- One of four uprights of the frame that carries a robot's screen and covers.
- Datum: middle of its foot, on a 3 mm deck; z up, x across the robot, y fore and aft.
- Deck: a 5.5 mm hole below the foot, for an M5 x 16 screw from underneath.
- Rails of 20 mm square slotted profile, ends tapped M5, butt against it: along x at z = 245 and 615, along y at z = 102 and 510. Their screws are M5 x 35 with 1.2 mm washers.
- The upper x rail's top, at z = 625, carries the cover, so nothing may stand above it.
- The posts stand 380 mm apart across, and 180 mm fore and aft.
- Load: a push of 115 N from the front, 730 mm above the deck, pulls or presses each post with 115 × 730 / 180 / 2 = 233 N. A harder push tips the robot.
- 1,200 a year, indoors.

With 233 N along it, the post is lightly loaded; what counts is quick, square joints. I use the same 20 mm slotted aluminium profile as the rails, sawn to 625 mm so that it ends level with the upper rail. A welded steel frame would need a jig, and straightening afterwards.

The profile's 4.2 mm core is already the right size for M5, so the foot is simply tapped, 19 mm deep. The deck's screw reaches 13 mm into it.

Each rail is held by one screw straight through the post. It passes a 5.5 mm cross hole and still has 35 - 1.2 - 20 = 13.8 mm of thread in the rail's end. The two directions have their holes at different heights, at least 105 mm apart, so no two screws meet.

CAD program (FreeCAD, mm):

```python
"""Tower post."""

import FreeCAD as App
import Part
from FreeCAD import Vector

DECK_T = 3
UPPER_DECK_Z = 352
UPPER_DECK_TOP = UPPER_DECK_Z + DECK_T
CLEAR = {3: 3.4, 4: 4.5, 5: 5.5, 6: 6.6}
PROFILE, PROFILE_SLOT, PROFILE_LIP, PROFILE_CORE, PROFILE_BORE = 20, 6, 1.8, 7.8, 4.2
TOWER_TOP = 980
CROSS_RAIL_Z, SIDE_RAIL_Z = (600, 970), (457, 865)
RAIL_THREAD = 19

X, Y, Z = Vector(1, 0, 0), Vector(0, 1, 0), Vector(0, 0, 1)


def profile_bar(length):
    """20 x 20 with a T-slot in each side."""
    edge, core, lip = PROFILE / 2, PROFILE_CORE / 2, PROFILE / 2 - PROFILE_LIP
    side = [(edge + 1, PROFILE_SLOT / 2), (lip, PROFILE_SLOT / 2), (lip, 5.5), (core + 2.7, 5.5), (core, 2.8)]
    points = [Vector(x, y, 0) for x, y in side + [(x, -y) for x, y in side[::-1]]]
    slot = Part.Face(Part.makePolygon(points + points[:1])).extrude(Z * length)

    block = Part.makeBox(PROFILE, PROFILE, length, Vector(-edge, -edge, 0))
    block = block.makeFillet(1.5, [e for e in block.Edges if e.BoundBox.ZLength > length / 2])
    bore = Part.makeCylinder(PROFILE_BORE / 2, length)
    slots = [slot.rotated(Vector(0, 0, 0), Z, angle) for angle in (0, 90, 180, 270)]
    return block.cut([bore] + slots)


POST_HOLES = [(X, z - UPPER_DECK_TOP, CLEAR[5]) for z in CROSS_RAIL_Z] + [(Y, z - UPPER_DECK_TOP, CLEAR[5]) for z in SIDE_RAIL_Z]
POST_L = TOWER_TOP - UPPER_DECK_TOP
length = POST_L
holes = POST_HOLES
tapped_ends = 1

bar = profile_bar(length)
for z in (0, length - RAIL_THREAD)[:tapped_ends]:
    bar = bar.cut(Part.makeCylinder(5 / 2, RAIL_THREAD, Vector(0, 0, z)))
for way, z, d in holes:
    bar = bar.cut(Part.makeCylinder(d / 2, 2 * PROFILE, Vector(0, 0, z) - way * PROFILE, way))

result = bar.removeSplitter()
Part.show(result)
```
